The gearbox that pans a vehicle's 5 kg camera head hangs under a flat plate and needs a housing that closes it and holds the shaft's lower bearing. Take the shaft's axis as centre and measure depth down from the plate. Motor and gears fill −52 to 36 mm in x, −67 to 25 in y, and reach up to 50 deep. The bearing is 15 × 24 × 5 and starts at 51. A circlip, put on the shaft from below, lies against it. The plate's M3 screws come down at x −40 and 26, y −75.5 and 29.5; a cover underneath uses the same four positions. A slip ring, 22 mm across, hangs below on three M3 screws on a 35 mm circle, and a cable passes up at x 20, y −50. The whole goes through an opening from −60 to 46 in x and −80 to 34 in y. It must be weathertight; 12 a year.

The bearing must sit square to the plate, so a folded box won't do, and 12 a year don't justify a casting pattern. I mill the cup from solid 6061-T6.

Outside it is 104 × 112 × 62, which leaves 1 mm all round in the opening. The room inside is 98 × 98 and 51 deep. The screws all lie in the front and rear walls, so these are 7 thick and take M3 threads 9 deep from above and below. The other two walls hold nothing and are 3. Inner corners of 8.5 mm let a 16 mm cutter run round without stopping.

The floor is 11 thick. It holds the bearing in a 5 mm deep press seat, cut from the same side as the room, and still has metal for the slip ring's threads, 7 deep from below. Under the bearing a 22.5 mm hole passes the shaft's end and leaves room for its circlip, and a 12 mm hole passes the cable. The cover shuts both holes in behind its gasket, and a film of flange sealant closes the joint between cup and plate.

The part in CadQuery (millimetres):

```python
"""Pan cup. z = 0 is the face on the plate, and z is the depth below it, so UP here points down in the vehicle."""

import math
import cadquery as cq

UP = 1
DOWN = -1


def polar(radius, angle, centre=(0, 0)):
    return centre[0] + radius * math.cos(math.radians(angle)), centre[1] + radius * math.sin(math.radians(angle))


def bolt_circle(diameter, count, start=0, centre=(0, 0)):
    return [polar(diameter / 2, start + k * 360 / count, centre) for k in range(count)]


PITCH = {3: 0.5, 4: 0.7, 5: 0.8, 6: 1, 8: 1.25, 10: 1.5, 12: 1.75, 16: 2}
BEARING_SEATS = {"6204": (46.98, 14), "6802": (23.99, 5), "6801": (20.99, 5)}  # press fits for the outer rings
LEAD_IN = 0.5
STAGE_DEPTH = 51
STAGE_LIP = 21
PAN_PLATE_YS = (-79, 33)
PAN_ROOM_XS, PAN_ROOM_YS, PAN_WALL, PAN_FLOOR = (-56, 42), (-72, 26), 7, 11
PAN_CUP_XS = (PAN_ROOM_XS[0] - 3, PAN_ROOM_XS[1] + 3)
PAN_CUP_SCREWS = [(x, y) for x in (-40, 26) for y in (PAN_ROOM_YS[0] - PAN_WALL / 2, PAN_ROOM_YS[1] + PAN_WALL / 2)]
PAN_CABLE_HOLE = (20, -50)
PAN_CABLE_D = 12
SLIP_RING_SCREWS = bolt_circle(35, 3, 90)


def block(xs, ys, zs, radius):
    """A box between limits, its upright edges rounded."""
    return (
        cq.Workplane("XY")
        .box(xs[1] - xs[0], ys[1] - ys[0], zs[1] - zs[0], centered=False)
        .edges("|Z")
        .fillet(radius)
        .translate((xs[0], ys[0], zs[0]))
    )


def drill(body, points, z, way, diameter, depth):
    tool = cq.Workplane("XY", origin=(0, 0, z)).pushPoints(points).circle(diameter / 2).extrude(way * depth)
    return body.cut(tool)


def tap(body, points, z, way, size, depth):
    """A blind tapped hole, drilled three pitches deeper."""
    body = drill(body, points, z, way, size, depth)
    return drill(body, points, z, way, size - PITCH[size], depth + 3 * PITCH[size])


bottom = STAGE_DEPTH + PAN_FLOOR
cup = block(PAN_CUP_XS, PAN_PLATE_YS, (0, bottom), 8)
cup = cup.cut(block(PAN_ROOM_XS, PAN_ROOM_YS, (0, STAGE_DEPTH), 8.5))

# The bearing's bore with its lead-in, and the lip behind it
seat_d, seat_depth = BEARING_SEATS["6802"]
lip_r = (STAGE_LIP + 1.5) / 2
bore = (
    cq.Workplane("XZ")
    .polyline([
        (0, STAGE_DEPTH),
        (seat_d / 2 + LEAD_IN, STAGE_DEPTH),
        (seat_d / 2, STAGE_DEPTH + LEAD_IN),
        (seat_d / 2, STAGE_DEPTH + seat_depth),
        (lip_r, STAGE_DEPTH + seat_depth),
        (lip_r, bottom),
        (0, bottom),
    ])
    .close()
    .revolve(360, (0, 0, 0), (0, 1, 0))
)
cup = cup.cut(bore)

cup = drill(cup, [PAN_CABLE_HOLE], STAGE_DEPTH, UP, PAN_CABLE_D, PAN_FLOOR)
for z, way in ((0, UP), (bottom, DOWN)):
    cup = tap(cup, PAN_CUP_SCREWS, z, way, 3, 9)
cup = tap(cup, SLIP_RING_SCREWS, bottom, DOWN, 3, 7)

result = cup
```
